If this plate is missing or leaks, coolant short-cuts from inlet to outlet and the heater stays cold. It divides a tank across its middle. From the fin-side face of the header, the header's floor is at 1.2 mm, the crown's inside at 10 mm and its outside at 12 mm; the tank is 28.5 mm wide inside, with 1 mm radii under the crown. Tube collars leave 3.5 mm of free length for the plate. It is furnace-brazed all round, with gaps of 0.1 mm at most, and must stay in place until then. An inspector must be able to see from outside that it is fitted. The pressure difference across it stays under 0.5 bar. We need 30,000 a year.

Being visible from outside and staying put can be one feature: a 10 mm wide tenon that passes through the crown and is peened over. The finished head is 0.4 mm high and overhangs the tenon by 0.4 mm all round.

The plate is blanked from 1.5 mm 3003 sheet, clad on both sides so that filler reaches every edge. It leaves 1 mm to the collars on each side. At 0.5 bar the stress over its 8.75 mm height is 0.05 x 8.75² / (2 x 1.5²), under 1 MPa, so strength does not govern.

The body is 28.4 mm wide, for 0.05 mm a side, with 1 mm upper corners to follow the tank. Its shoulders bear on the crown, and its foot stops 0.05 mm above the header's floor.

The model, in CadQuery:

```python
"""Partition."""

import cadquery as cq

HEADER_T, HEADER_W = 1.2, 35
RETURN_T, PORTED_T = 1.5, 2  # soft after brazing, a flat crown needs 1.5 for the pressure and 2 for the pipes
GAP = 0.05  # a side, for the filler
TANK_TOP = 12
RIB_R = 3
TANK_INSET = HEADER_T + GAP
TANK_W = HEADER_W - 2 * TANK_INSET
PARTITION_T, TENON_W, PEEN = RETURN_T, 10, 0.4
PARTITION_W = TANK_W - 2 * (PORTED_T + GAP)
PARTITION_FOOT, PARTITION_TOP, PARTITION_R = HEADER_T + GAP, TANK_TOP - PORTED_T, RIB_R - PORTED_T


def open_partition(top):
    """The partition with a straight tenon; it fills the tank's section between the two passes."""
    foot = cq.Workplane("XY", origin=(0, PARTITION_FOOT, 0))
    tenon = foot.rect(TENON_W, top - PARTITION_FOOT, centered=(True, False)).extrude(PARTITION_T)
    return (
        foot.rect(PARTITION_W, PARTITION_TOP - PARTITION_FOOT, centered=(True, False))
        .extrude(PARTITION_T)
        .edges("|Z")
        .edges(">Y")
        .fillet(PARTITION_R)
        .union(tenon)
    )


peened_head = cq.Workplane("XY", origin=(0, TANK_TOP + PEEN / 2, PARTITION_T / 2)).box(
    TENON_W + 2 * PEEN, PEEN, PARTITION_T + 2 * PEEN
)

result = open_partition(TANK_TOP).union(peened_head)
```
